We need the piece that holds a strip of data sockets behind an opening in a lab machine's front wall. Measure from the opening's centre. The opening is 116 wide, 21 high, with 5 mm corners, in 2 mm steel. The bought strip is 110 × 20 and has M4 threads at x ±49. Its two couplers stand 3.5 mm forward of its face: one 24 × 15 at x -20, one 20 × 15 at x 28. They mustn't stick out of the wall. Plugs push with up to 50 N. Behind the wall there is a floor 14 below the centre, a bend starts 16 above it, and a power switch begins 68.5 to the left. The front is wiped with disinfectant. 150 a year.

The strip needs a floor just behind the wall, strong enough for a 50 N push. A flat 2 mm DC01 plate, laser cut, does that without a bend and spot-welds to the wall's back.

It is 136 × 26. That overlaps the opening by 10 mm at each end, where the welds go, and by 2.5 above and below. It stays 0.5 clear of the switch and 1 clear of the floor.

The couplers stand 3.5 out of the strip. Through a 2 mm plate they show 1.5, which leaves them 0.5 behind the wall's front face. Their windows are 25 × 16 and 21 × 16, so 0.5 clear all round. Two 4.5 mm holes at ±49 take the strip's screws from the front, where a driver reaches them. Powder coat protects the steel from wiping.

The part in CadQuery (millimetres):

```python
"""Port plate. The floor of the recess that holds the data sockets."""

import cadquery as cq

SHEET = 2  # the plate's thickness
PORT_WINDOW = (116, 21)
PORT_SCREWS = [(-49, 0), (49, 0)]
JACKS = [(-20, 24, 15), (28, 20, 15)]  # RJ45 and USB-A couplers: place, width, height
CLEAR = {3: 3.4, 4: 4.5, 5: 5.5, 6: 6.6, 8: 9, 12: 12.5}


def rounded(width, height, radius, at=(0, 0)):
    """A plate with rounded corners, standing on the XY plane."""
    return (
        cq.Workplane("XY")
        .center(*at)
        .rect(width, height)
        .extrude(SHEET)
        .edges("|Z")
        .fillet(radius)
    )


part = rounded(PORT_WINDOW[0] + 20, 26, 2)
for x, w, h in JACKS:
    part = part.cut(rounded(w + 1, h + 1, 1, (x, 0)))
screw_holes = cq.Workplane("XY").pushPoints(PORT_SCREWS).circle(CLEAR[4] / 2).extrude(SHEET)

result = part.cut(screw_holes)
```
